- Drives the nut that raises a drone's landing leg. Twenty a year.
- Datum: the inboard face of its 624 ball bearing (4 × 13 × 5 mm), which takes thrust both ways; distances run outboard.
- A brass nut, M4 × 0.7 and 11 mm long, travels with its centre from 17.5 to 42.4 mm.
- Gear motor: 3 mm D shaft, flat 1 mm from the axis, tip at −3.2 mm. The motor's boss ends at −12.4 mm.
- Room: 10 mm across behind the bearing; a wall at 49 mm ahead.
- Torque 0.036 N·m running, 0.076 N·m at the stop, which makes 190 N of thrust; 210 rpm.
- The leg must stay up with the motor off.
- Greased, some dust.

Screw and shaft coupling are one turned piece, because a separate coupling would need its own length and alignment in a 10 mm channel. Stainless 303 cuts cleanly and runs well in brass.

The M4 × 0.7 thread climbs at only 3.6°. Greased friction of 0.14 corresponds to about 9° on the thread's slanted flanks, so the nut can't drive the screw and the leg stays up unpowered.

- A 6 mm collar bears on the bearing's inner ring only.
- The thread starts 4 mm from the collar, inside the 5 mm bearing, so a lock nut can clamp the ring.
- The tip ends at 47.5 mm, 1.5 mm short of the wall.
- The coupling is 8 mm across and 11 mm long. Its 3.05 mm bore is 9.3 mm deep, which leaves 0.5 mm past the motor shaft's tip.
- An M3 cross hole at −7 mm puts a set screw on the shaft's flat.

CAD program (CadQuery, mm):

```python
"""Lead screw."""

import cadquery as cq

M3 = 3
SCREW_D = 4
SCREW_TIP_X = 18.5
BLOCK_X = -29
COUPLING_D = 8
COUPLING_L = 11
COLLAR_D = 6
COLLAR_L = 1
SET_SCREW_X = -7
D_BORE = 3.05
D_BORE_L = 9.3
SCREW_L = SCREW_TIP_X - BLOCK_X

back, r = -COLLAR_L - COUPLING_L, SCREW_D / 2
screw = (
    cq.Workplane("XZ")
    .polyline([
        (0, back), (COUPLING_D / 2 - 0.3, back), (COUPLING_D / 2, back + 0.3), (COUPLING_D / 2, -COLLAR_L), (COLLAR_D / 2, -COLLAR_L), (COLLAR_D / 2, 0),
        (r, 0), (r, SCREW_L - 0.5), (r - 0.5, SCREW_L), (0, SCREW_L),
    ])
    .close()
    .revolve(360, (0, 0), (0, 1))
)
bore = cq.Workplane("XY", origin=(0, 0, back)).circle(D_BORE / 2).extrude(D_BORE_L)
set_screw = cq.Workplane("XZ", origin=(0, 0, SET_SCREW_X)).circle(M3 / 2).extrude(COUPLING_D, both=True)

result = screw.cut(bore).cut(set_screw)
```
